- Fixed frame of a flooded outrunner motor: carries the stator and both shaft bushes.
- Datum: the joint with its mount; z aft on the shaft's axis.
- The mount is 40 mm across, with a spigot of 34.8, 1.5 long. Its two screw bosses end at z 2, with M3 screws at x ±9.2, y 9.2.
- Stator: bore 12.1 mm, from z 18 to 36, glued on. Its cable entry, 7 mm across, is 11 mm off the axis toward -y. From there the cable bends forward and out to either side at 20 mm radius.
- Bushes: 7 mm outside, 5 long with an 11 x 1 flange. The flanges seat at z 2, facing forward, and z 37.5, facing aft. The bushes must stand in line; running play is under 0.1 mm.
- The rotor, 36 mm outside and 33 inside, starts at z 16.
- Thrust 42 N, torque 0.5 N m. Salt water. 1,200 a year.

Bush alignment decides this part. Rim, web and bearing tube are one moulding, with the tube cored under size. One reamer then cuts the 7 mm bore right through, so both seats share an axis.

PBT with 30% glass hardly swells in water, which protects the small running play.

The tube is 12 outside, with walls of about 2.5. A shoulder at z 18 sets the stator's height. Its glued surface is π x 12 x 18 = 679 mm², so 0.5 N m loads the glue to only 0.12 MPa.

The web is 3 thick. Behind it two bosses of 7.4 take heat-set M3 inserts, and a rib ties each to the rim. A slot of 17 x 7.4 in the web gives the cable room to bend to either side.

The rim fits over the mount's spigot and ends at z 15.5, half a millimetre before the rotor. It has two notches, 3 wide and 5 deep.

The model, in build123d:

```python
"""Motor base. Reamed right through, so that the two bushes stand in line and keep their clearance.

The joint with the mount, the brief's z 0, lies at z = 20 here.
"""

import functools
import math
from build123d import *

DRAFT = 1
MOTOR_D, MOTOR_WALL, MOUNT_L, BASE_END = 40, 2.5, 20, 35.5
WEB_Z, WEB_T, TUBE_D, TUBE_END = 22, 3, 12, 57.5
RIM_NOTCH = 3, 5
MOTOR_SCREW_R = 13
LEAD_R = 11
LEAD_D = 7
MOTOR_SCREWS = [(k * MOTOR_SCREW_R / math.sqrt(2), MOTOR_SCREW_R / math.sqrt(2)) for k in (-1, 1)]  # on the side away from the cable
STATOR_Z = (38, 56)
BUSH = (7, 5, 11, 1)


def round_corners(sketch, corners):
    for x, y, r in corners:
        if r:
            fillet(sketch.vertices().sort_by_distance((x, y, 0))[0], r)


def outline(corners):
    """A polygon whose corners (x, y, radius) are rounded."""
    with BuildSketch() as s:
        with BuildLine():
            Polyline(*[c[:2] for c in corners], close=True)
        make_face()
        round_corners(s, [c for c in corners if len(c) > 2])
    return s.sketch


def disc(d, x=0, y=0):
    with BuildSketch() as s:
        with Locations((x, y)):
            Circle(d / 2)
    return s.sketch


def oblong(length, width, r=0, x=0, y=0):
    with BuildSketch() as s:
        with Locations((x, y)):
            RectangleRounded(length, width, r) if r else Rectangle(length, width)
    return s.sketch


def prism(sketch, start, end, draft=0, on=Plane.XY):
    """The sketch extruded from start to end along the plane's normal, narrowing by the draft."""
    way, solids = on.z_dir * (end - start), []
    for face in (on.offset(start) * sketch).faces():
        face = face if face.normal_at().dot(way) > 0 else -face
        solids.append(Solid.extrude_taper(face, way, draft) if draft else Solid.extrude(face, way))
    return Compound(solids) if len(solids) > 1 else solids[0]


def turned(profile):
    """A profile of (radius, z) or (radius, z, corner radius) revolved about z."""
    with BuildPart() as p:
        revolve(Plane.XZ * outline(profile), Axis.Z)
    return p.part


def rim_notches():
    width, depth = RIM_NOTCH
    return [prism(oblong(width, 2 * MOTOR_WALL + 1, 0, 0, k * (MOTOR_D - MOTOR_WALL) / 2), BASE_END, BASE_END - depth, 3) for k in (-1, 1)]


@functools.cache
def base_of_motor():
    """Rim, web and bearing tube in one moulding; the tube is cored under size."""
    r, inside, web_end, seat = MOTOR_D / 2, MOTOR_D / 2 - MOTOR_WALL, WEB_Z + WEB_T, BUSH[0] / 2 - 0.3
    with BuildPart() as p:
        add(turned([(seat, WEB_Z), (inside, WEB_Z), (inside, MOUNT_L), (r, MOUNT_L), (r - 0.2, BASE_END), (inside + 0.2, BASE_END),
                    (inside, web_end), (TUBE_D / 2 + 1.1, web_end), (TUBE_D / 2 + 0.9, STATOR_Z[0]), (TUBE_D / 2, STATOR_Z[0]),
                    (TUBE_D / 2 - 0.16, TUBE_END), (seat, TUBE_END), (seat - 0.3, WEB_Z + BUSH[1])]))
        add([prism(disc(7.4, *at), web_end, web_end + 8.5, DRAFT) for at in MOTOR_SCREWS])
        add([Rot(0, 0, math.degrees(math.atan2(y, x))) * prism(oblong(4.5, 4, 0, MOTOR_SCREW_R + 3.5), web_end, web_end + 8, DRAFT) for x, y in MOTOR_SCREWS])
        add([Pos(*at, WEB_Z) * turned([(0, 0), (2, 0), (2, 5), (1.75, 5), (1.65, 9.5), (0, 9.5)]) for at in MOTOR_SCREWS], mode=Mode.SUBTRACT)
        add(prism(oblong(LEAD_D + 10, LEAD_D + 0.4, LEAD_D / 2 + 0.1, 0, -LEAD_R), WEB_Z, web_end, DRAFT), mode=Mode.SUBTRACT)  # the cable bends through it, either way
        add(rim_notches(), mode=Mode.SUBTRACT)
    return p.part


with BuildPart() as p:
    add(base_of_motor())
    add(prism(disc(BUSH[0]), WEB_Z, TUBE_END), mode=Mode.SUBTRACT)

result = p.part
```
